On each side of a 95 kg spraying drone, one bent tube forms two legs and the skid between them. When the craft lands, the legs try to spread apart just below the body. A tie between them has to stop that.

The tie's requirements, measured from the midpoint between the legs:

- The legs are upright where the tie meets them, with their axes at ±222 mm. They are 28 mm tube with a 1.5 mm wall, in aluminium 6061.
- A hard touchdown pulls the tie with up to 1,400 N.
- The legs are highly stressed here, so they must not be drilled for the tie.
- It stays outdoors, is splashed with crop chemicals and is hosed down daily.

We need 600 a year.

Since the legs can't be drilled, the tie is welded to them. That settles the material: 6061, the same alloy as the legs, so that the welded frame can be solution-treated, quenched and aged as one and then powder coated. Ageing alone won't do: the weld's heat takes about half the yield strength from the leg beside it, just where the leg is highly stressed, and only the full treatment brings it back.

I choose 20 x 1.5 mm tube. Its section is 87 mm², so 1,400 N makes only 16 MPa. Strength alone would allow less, but a wall equal to the leg's heats evenly under the torch, and 20 mm gives the weld a good length round the joint.

The tube is sawn to 424 mm. Each end is then coped on the mill with a 28 mm cut on the leg's axis. The end wraps the leg with hardly any gap, which thin aluminium needs for a sound weld. At its widest the stay meets the leg's surface 212 mm from the middle, so the saw cut already ends where the cope runs out.

The welds close the stay at both ends, and without a vent the air that heats up inside would blow through the last of the bead. So a 4 mm hole is drilled upright through both walls, at the middle. It leaves 75 mm² there, on which 1,400 N makes 19 MPa, and even three times that at the hole's edge is under 60 MPa, which leaves strength to spare. The quench water then runs out below while air comes in above, and both openings are sealed after powder coating to keep the spray out.

The part in CadQuery (millimetres):

```python
"""Leg stay."""

import cadquery as cq

LEG_D = 28
LEG_Y = 222
STAY_D = 20
STAY_WALL = 1.5
VENT_D = 4  # lets hot air out while the ends are welded, and quench water after

STAY_HALF = LEG_Y - 10

stay = (
    cq.Workplane("YZ")
    .circle(STAY_D / 2)
    .circle(STAY_D / 2 - STAY_WALL)
    .extrude(STAY_HALF, both=True)
)
legs = (
    cq.Workplane("XY")
    .pushPoints([(LEG_Y, 0), (-LEG_Y, 0)])
    .circle(LEG_D / 2)
    .extrude(STAY_D, both=True)
)
vent = cq.Workplane("XY").circle(VENT_D / 2).extrude(STAY_D, both=True)

result = stay.cut(legs).cut(vent)
```
